This piece joins a drone's rudder to its pivot. Heights are above the elevator's pivot, in mm. A fixed upright pin of 2.98 mm rises from a hub whose top is at 7, and a retaining clip sits on it just above 27. The rudder's frame has two 3 mm carbon tubes: a level one at height 13 that starts 6 mm behind the pin, and one that rises aft at 34 degrees from a point 8 mm behind the pin at height 19. A servo with an 11 mm horn swings 60 degrees each way and must turn the rudder 40 degrees each way. Its link has an M2 ball joint, 6 mm wide, centred at height 23 to the right of the pin. Stalled, the servo gives 0.5 N m. Ten a year, outdoors, light.

Two tube sockets at different angles, a pivot and a lever in one light piece suit sintered PA12, with no tooling for ten a year.

The barrel is 8 mm across and runs from 7.25 to 27, so it clears the hub by 0.25 mm and guides the pin over almost 20 mm. Its bore is reamed to 3.03 mm, 0.05 over the pin.

The lever's length follows from the travels: 11 x sin 60 / sin 40 = 14.8, so 15 mm. At stall the link pulls 0.5 / 0.011 = 45 N in mid-travel and about twice that at the ends of travel. The lever is 4 mm thick with its top at 20, right under the ball joint.

Behind the barrel a 6 mm thick web holds both tubes in 3.2 mm sockets 16 to 17 mm deep, with 1.4 mm of wall on each side. The tubes are glued in.

The model, in CadQuery:

```python
"""Fin root. Origin on the rudder's axis, level with the elevator's pivot."""

import math

import cadquery as cq

M2_HOLE = 2.2
PRINT_PLAY = 0.2                                # on the diameter of a printed seat
SMALL_BALL = dict(bore=2, ball=4.8, neck=3, wide=6, ring=7, thick=2.2, shank=3.6, reach=12, thread=7)  # M2 ball link
PIN_D = 3
REAMED = 0.03
TAIL_ROD = 3
FIN_SWEEP = 34
HUB_TOP = 7
FIN_TOP = 27
PIVOT_BORE = PIN_D + REAMED
FIN_FOOT_Z = 13
FIN_FOOT = (6, 355)
FIN_APEX = (8, 19)
FIN_SOCKET = 16
SIDE_PLAY = 0.25
HORN, LEVER_THICK = 11, 4                       # linkage
RUDDER_LEVER = 15
RUDDER_SERVO = (0, 0, 17)


def rounded(corners, thick):
    """A plate across the YZ plane, its outline through (y, z, corner radius)."""
    plate = (
        cq.Workplane("YZ", origin=(-thick / 2, 0, 0))
        .polyline([c[:2] for c in corners])
        .close()
        .extrude(thick)
    )
    for y, z, radius in corners:
        plate = plate.edges(cq.selectors.NearestToPointSelector((0, y, z))).fillet(radius)
    return plate


sweep = math.radians(FIN_SWEEP)
FIN_EDGE_AT = cq.Plane(origin=(0, *FIN_APEX), xDir=(-1, 0, 0), normal=(0, math.cos(sweep), math.sin(sweep)))
RUDDER_LINK_Z = RUDDER_SERVO[2] + HORN - 5      # the horn's eye drops as it swings

foot, lever_top = HUB_TOP + SIDE_PLAY, RUDDER_LINK_Z - SMALL_BALL["wide"] / 2
mouth = [FIN_EDGE_AT.toWorldCoords((0, z, FIN_SOCKET)) for z in (-3, 3)]

web = rounded([(0, foot, 0.5), (6, foot, 2), (10, FIN_FOOT_Z - 3, 2), (mouth[0].y, FIN_FOOT_Z - 3, 1), (mouth[0].y, mouth[0].z, 1),
               (mouth[1].y, mouth[1].z, 1), (6, FIN_TOP - 5, 2), (0, FIN_TOP - 5, 0.5)], 6)
lever = (
    cq.Workplane("XY", origin=(-RUDDER_LEVER / 2, 0, lever_top))
    .slot2D(RUDDER_LEVER + 6, 6)
    .extrude(-LEVER_THICK)
)
root = (
    cq.Workplane("XY", origin=(0, 0, foot))
    .circle(4)
    .extrude(FIN_TOP - foot)
    .union(web)
    .union(lever)
    .copyWorkplane(cq.Workplane("XY", origin=(0, 0, FIN_TOP)))
    .hole(PIVOT_BORE)
    .copyWorkplane(cq.Workplane("XY", origin=(-RUDDER_LEVER, 0, FIN_TOP)))
    .hole(M2_HOLE)
)
for seat in (cq.Workplane("XZ", origin=(0, FIN_FOOT[0], FIN_FOOT_Z)).circle((TAIL_ROD + PRINT_PLAY) / 2).extrude(-25),
             cq.Workplane(FIN_EDGE_AT).circle((TAIL_ROD + PRINT_PLAY) / 2).extrude(25)):
    root = root.cut(seat)

result = root
```
